- Main body of a miniature linear actuator: holds the drive and carries its thrust to the rear pin. 10,000 a year.
- Datum: rod axis at the front face; x runs rearward.
- Guide tube, 12 mm square, enters to x = 7.4. It has a 2.5 mm hole in each side at x = 2.6.
- Bearing flange, 11.2 by 0.6 mm, sits behind the tube.
- Gearmotor, 12 wide and 10 high, from x = 9.3 to 33.3, terminals to 34.8. From x = 18.3 it is a 12 mm round can with flats above and below. A 12 by 0.8 mm board lies above it, underside at height 5.25.
- Three 0.5 mm wires pass over the flange.
- Lead seal at the rear, height 6.6, needs a 6.4 by 2.8 mm window.
- Lid meets it on a plane 2.5 mm beside the axis. Its 1.2 mm screws sit at x = 9.4 and 34.9, heights 9.2 and -6.2, and reach 4.2 mm in.
- Rear pin: 4 mm, crosswise at x = 41.
- Loads: 34 N thrust; 30 N across the rod, 111 mm ahead.
- Bay: 17 wide, 20 high.

The drive must drop in from one side and then be held firmly, so this is a deep tray: 10 mm from seam to outer face. Round seats that lie below the seam open toward it with straight sides.

PA6-GF30 suits the loads, and a mould forms all the seats in one shot. Walls are 1.1 and 1.3 mm, with 1° of draft outside and 0.5° inside.

The tube is bonded in, with 0.1 mm a side for the epoxy. Crush ribs on the socket's deep face centre it sideways, and a peg 1.1 mm high enters its side hole. Behind the bearing stands a thrust wall about 1.2 mm thick, with a 6.4 mm hole for the shaft. Two cradles hold the motor can between crush beads, and a ledge lies over the board's edge. The beads are cut to the can's own 12 mm, so alone they would crush nothing and a can slightly under size would sit loose. Each therefore carries a pip 1 mm long at the axis's height, 0.1 mm proud, which is crushed against the can as the lid closes.

Pilot holes of 0.95 mm, 5 mm deep, take the screws. The rear eye's root is cored out, because a solid block 9 mm high would sink. A shallow socket round the pin bore takes the lid's spigot and keeps the two bores in line.

The model, in FreeCAD:

```python
"""Housing shell. z = 0 on the seam and grows toward the outer face, so the rod's axis lies at z = 2.5; up is -y.
Names in _Z are heights above the rod's axis."""

import math
import FreeCAD as App
import Part
from FreeCAD import Vector

EYE_BORE = 4.2  # for a 4 mm clevis pin (ISO 2341) or an M4 screw
REAR_EYE_X = 41
LEAD_IN, EDGE_BREAK = 0.3, 0.1
SEAT = 0.03  # play a side in the moulded seats
ALLOWANCE = 0.1  # room a side round tube and gearmotor, which crush ribs take up
CASE_L, CASE_W, CASE_H = 36.2, 15, 18
AXIS_HEIGHT = CASE_W / 2
ROOF_Z = CASE_H - AXIS_HEIGHT
COLLAR_L, SEAM_Y = 8.1, -2.5
CORNER_R, STEP_R, EDGE_R = 1, 1.5, 0.7
SHARP_R = 0.001  # sharp inner corners start with this radius and widen along the draft
DRAFT, CORE_DRAFT = 1, 0.5
WALL, SIDE_WALL = 1.1, 1.3
FLOOR_Z, CEILING_Z, REAR_WALL_X = WALL - AXIS_HEIGHT, ROOF_Z - WALL, CASE_L - WALL
LUG_W, LUG_H, LUG_END, LUG_R = 8.4, 9, 3.8, 3.4
LUG_SPIGOT_D = 5.9
LIP_H = 1
SCREW_INSET = 1.3
PILOT_D = 0.95
PILOT_DEPTH = 5
CASE_SCREWS = [(x, z) for z in (ROOF_Z - SCREW_INSET, SCREW_INSET - AXIS_HEIGHT) for x in (COLLAR_L + SCREW_INSET, CASE_L - SCREW_INSET)]
RIB_T = 0.9
LEDGE_W = 0.7
LEDGE_END_X = 30
PEG_X = 2.6
PEG_H = 1.1
CRUSH_W, CRUSH_X, CRADLE_REACH, THRUST_HOLE_D = 0.4, (0.7, 6.4), 4, 6.4
PIP_W, PIP_L, PIP_H = 0.3, 1, 0.1  # on the cradles' beads; the height is the squeeze on the motor can
EYE_POCKET_H, EYE_POCKET_L = 5.6, 1.9
WIRE_WAY_W, WIRE_WAY_X, WIRE_WAY_Z, WIRE_ROOM_Z = 4, 5, (5, 6.6), 7.4  # sensor wires over the bearing's flange
TUBE_W = 12
TUBE_R = 1
TUBE_REAR_X = 7.4
TUBE_HOLE_D = 2.5
FLANGE_D = 11.2
FLANGE_T = 0.6
MOTOR_D = 12
MOTOR_FLATS = 10
MOTOR_L = 15
TERMINAL_L = 1.5
TERMINAL_GAP = 0.3
MOTOR_X = REAR_WALL_X - TERMINAL_GAP - TERMINAL_L - MOTOR_L
CRADLE_X = (MOTOR_X + ALLOWANCE + RIB_T / 2, 30.5)  # the first cradle is also the gearbox's rear stop
GEARBOX_L = 9
PLATE_T = 0.8
FILM_T = 0.25
BOARD_T = 0.8
BOARD_Z = MOTOR_FLATS / 2 + FILM_T
PARTS_Z = BOARD_Z + BOARD_T
CORE_D = 1.1
LEAD_Z = PARTS_Z + CORE_D / 2
NECK_W = 6.4
NECK_H = 2.8
KEEPER_T = 1.2


def window(x0, x1, y0, y1, rear_r=0):
    """Corners (x, y, radius) of a rectangle, counterclockwise."""
    return [(x0, y0, 0), (x1, y0, rear_r), (x1, y1, rear_r), (x0, y1, 0)]


def outline(corners, inset, z):
    """A closed wire at height z, moved inward by inset; the corners (x, y, radius) run counterclockwise."""
    points = [Vector(x, y, z) for x, y, r in corners]
    bends = []
    for i, (x, y, r) in enumerate(corners):
        u = (points[i] - points[i - 1]).normalize()
        v = (points[(i + 1) % len(points)] - points[i]).normalize()
        turn = math.atan2(u.x * v.y - u.y * v.x, u.dot(v))
        corner = points[i] + (v - u) * (inset / math.sin(turn))
        if turn < 0:
            radius = max(r, SHARP_R) + inset
        else:
            radius = r - inset if r else 0
        if radius:
            reach = radius * math.tan(abs(turn) / 2)
            middle = corner + (v - u).normalize() * (radius / math.cos(turn / 2) - radius)
            bends.append([corner - u * reach, middle, corner + v * reach])
        else:
            bends.append([corner])
    edges = []
    for i, bend in enumerate(bends):
        if len(bend) == 3:
            edges.append(Part.Arc(*bend).toShape())
        edges.append(Part.LineSegment(bend[-1], bends[(i + 1) % len(bends)][0]).toShape())
    return Part.Wire(edges)


def drafted(corners, amount, draft, z=0):
    """A solid from height z to z + amount whose sides lean inward."""
    inset = abs(amount) * math.tan(math.radians(draft))
    return Part.makeLoft([outline(corners, 0, z), outline(corners, inset, z + amount)], True, True)


def round_top(solid, z):
    return solid.makeFillet(EDGE_R, [e for e in solid.Edges if e.CenterOfMass.z > z - 0.001])


def housing_skin():
    """The outside of the shell: the seam on z = 0, the roof toward -y."""
    axis = -SEAM_Y
    side = axis + CASE_W / 2
    corners = [(0, -AXIS_HEIGHT, CORNER_R), (CASE_L, -AXIS_HEIGHT, CORNER_R), (CASE_L, ROOF_Z, CORNER_R),
               (COLLAR_L, ROOF_Z, CORNER_R), (COLLAR_L, AXIS_HEIGHT, STEP_R), (0, AXIS_HEIGHT, CORNER_R)]
    skin = round_top(drafted([(x, -z, r) for x, z, r in reversed(corners)], side, DRAFT), side)
    # rear eye
    lug_top = axis + LUG_W / 2
    lug = drafted(window(CASE_L - 2 * WALL, REAR_EYE_X + LUG_END, -LUG_H / 2, LUG_H / 2, LUG_R), lug_top, DRAFT)
    return skin.fuse(round_top(lug, lug_top)).removeSplitter()


def open_round(d, axis, x, length):
    """A round seat about the rod's axis; it opens toward the seam with a lead-in."""
    seat = Part.makeCylinder(d / 2, length, Vector(x, 0, axis), Vector(1, 0, 0))
    mouth = Part.makePolygon([Vector(x, d / 2 + LEAD_IN, 0), Vector(x, d / 2, axis), Vector(x, -d / 2, axis),
                              Vector(x, -d / 2 - LEAD_IN, 0), Vector(x, d / 2 + LEAD_IN, 0)])
    return seat.fuse(Part.Face(mouth).extrude(Vector(length, 0, 0)))


def housing_half():
    """The skin, hollowed out with its seats."""
    axis = -SEAM_Y
    inside = axis + CASE_W / 2 - SIDE_WALL
    room_x = MOTOR_X - GEARBOX_L - ALLOWANCE
    boss = 2 * SCREW_INSET + EDGE_BREAK
    front_boss_x, rear_boss_x = COLLAR_L + boss, CASE_L - boss
    slope = math.tan(math.radians(CORE_DRAFT))
    bed_z, boss_z = -MOTOR_FLATS / 2 - inside * slope, LEAD_Z + NECK_H / 2
    room = [(room_x, bed_z), (front_boss_x + PLATE_T, bed_z), (front_boss_x + PLATE_T, FLOOR_Z), (rear_boss_x, FLOOR_Z),
            (rear_boss_x, boss - AXIS_HEIGHT), (REAR_WALL_X, boss - AXIS_HEIGHT), (REAR_WALL_X, boss_z), (rear_boss_x, boss_z), (rear_boss_x, CEILING_Z),
            (front_boss_x, CEILING_Z), (front_boss_x, boss_z), (room_x, WIRE_ROOM_Z)]
    half = housing_skin()
    half = half.cut(Part.makeCylinder(EYE_BORE / 2, CASE_W, Vector(REAR_EYE_X, 0, -1)))
    # room for gearmotor and board, between the screw bosses; the gearbox's front plate lies on the lower front one
    half = half.cut(drafted([(x, -z, 0) for x, z in reversed(room)], inside, CORE_DRAFT))
    # tube socket with room for the bond line, its peg and its crush ribs
    socket_depth = axis + TUBE_W / 2 + ALLOWANCE
    socket_z = TUBE_W / 2 + ALLOWANCE + socket_depth * slope / 2
    half = half.cut(drafted(window(-WALL, TUBE_REAR_X + socket_depth * slope, -socket_z, socket_z), socket_depth, CORE_DRAFT))
    peg_r = TUBE_HOLE_D / 2 - SEAT
    peg = Part.makeCylinder(peg_r, PEG_H - LEAD_IN, Vector(PEG_X, 0, socket_depth - PEG_H + LEAD_IN))
    peg = peg.fuse(Part.makeCone(peg_r - LEAD_IN, peg_r, LEAD_IN, Vector(PEG_X, 0, socket_depth - PEG_H)))
    half = half.fuse(peg)
    rib_l = TUBE_W - 2 * TUBE_R
    for x in CRUSH_X:
        half = half.fuse(Part.makeBox(CRUSH_W, rib_l, ALLOWANCE, Vector(x - CRUSH_W / 2, -rib_l / 2, socket_depth - ALLOWANCE)))
    half = half.removeSplitter()
    # seat of the bearing's flange, and the way through the thrust wall behind it
    half = half.cut(open_round(FLANGE_D + 2 * SEAT, axis, TUBE_REAR_X - SEAT, FLANGE_T + 2 * SEAT))
    half = half.cut(open_round(THRUST_HOLE_D, axis, TUBE_REAR_X, front_boss_x - TUBE_REAR_X))
    # motor cradles, each with a crush bead
    for thickness, d in ((RIB_T, MOTOR_D + 2 * ALLOWANCE), (CRUSH_W, MOTOR_D)):
        motor = Part.makeCylinder(d / 2, CASE_L, Vector(0, 0, axis), Vector(1, 0, 0))
        for x in CRADLE_X:
            cradle = window(x - thickness / 2, x + thickness / 2, -MOTOR_FLATS / 2, EDGE_BREAK - FLOOR_Z)
            half = half.fuse(drafted(cradle, -(inside - axis - CRADLE_REACH), CORE_DRAFT, inside).cut(motor))
        half = half.removeSplitter()
    # ledge over the board's edge
    ledge_z = PARTS_Z + 2 * ALLOWANCE
    profile = [(-ledge_z, inside), (-ledge_z, inside - LEDGE_W + LEAD_IN), (-ledge_z - LEAD_IN, inside - LEDGE_W),
               (-ledge_z - RIB_T, inside - LEDGE_W), (-ledge_z - RIB_T, inside), (-ledge_z, inside)]
    ledge = Part.Face(Part.makePolygon([Vector(front_boss_x, y, z) for y, z in profile]))
    half = half.fuse(ledge.extrude(Vector(LEDGE_END_X - front_boss_x, 0, 0))).removeSplitter()
    # grommet window
    return half.cut(drafted(window(REAR_WALL_X - KEEPER_T, CASE_L + WALL, -boss_z, NECK_H - boss_z), axis + NECK_W / 2, CORE_DRAFT))


shell = housing_half()
# pilot holes, socket for the lid's spigot and way for the sensor wires
for x, z in CASE_SCREWS:
    shell = shell.cut(Part.makeCylinder(PILOT_D / 2, PILOT_DEPTH, Vector(x, -z, 0)))
shell = shell.cut(Part.makeCylinder(LUG_SPIGOT_D / 2 + SEAT, LIP_H + EDGE_BREAK, Vector(REAR_EYE_X, 0, 0)))
(low, high), end = WIRE_WAY_Z, COLLAR_L + SCREW_INSET
wire_way = [(WIRE_WAY_X, -low, 0), (WIRE_WAY_X, -high, 0), (TUBE_REAR_X, -high, 0), (end, -WIRE_ROOM_Z, 0), (end, -low, 0)]
shell = shell.cut(drafted(wire_way, WIRE_WAY_W / 2 - SEAM_Y, CORE_DRAFT))
# the eye's root is cored out
pocket = window(REAR_WALL_X - WALL, REAR_WALL_X + EYE_POCKET_L, -EYE_POCKET_H / 2, EYE_POCKET_H / 2)
shell = shell.cut(drafted(pocket, EYE_POCKET_H / 2 - SEAM_Y, CORE_DRAFT))
# a pip on each cradle's bead, rooted in the bead, grips the motor can
for x in CRADLE_X:
    corner = Vector(x - PIP_W / 2, -PIP_L / 2, MOTOR_D / 2 - SEAM_Y - PIP_H)
    shell = shell.fuse(Part.makeBox(PIP_W, PIP_L, PIP_H + ALLOWANCE, corner))

result = shell.removeSplitter()
Part.show(result)
```
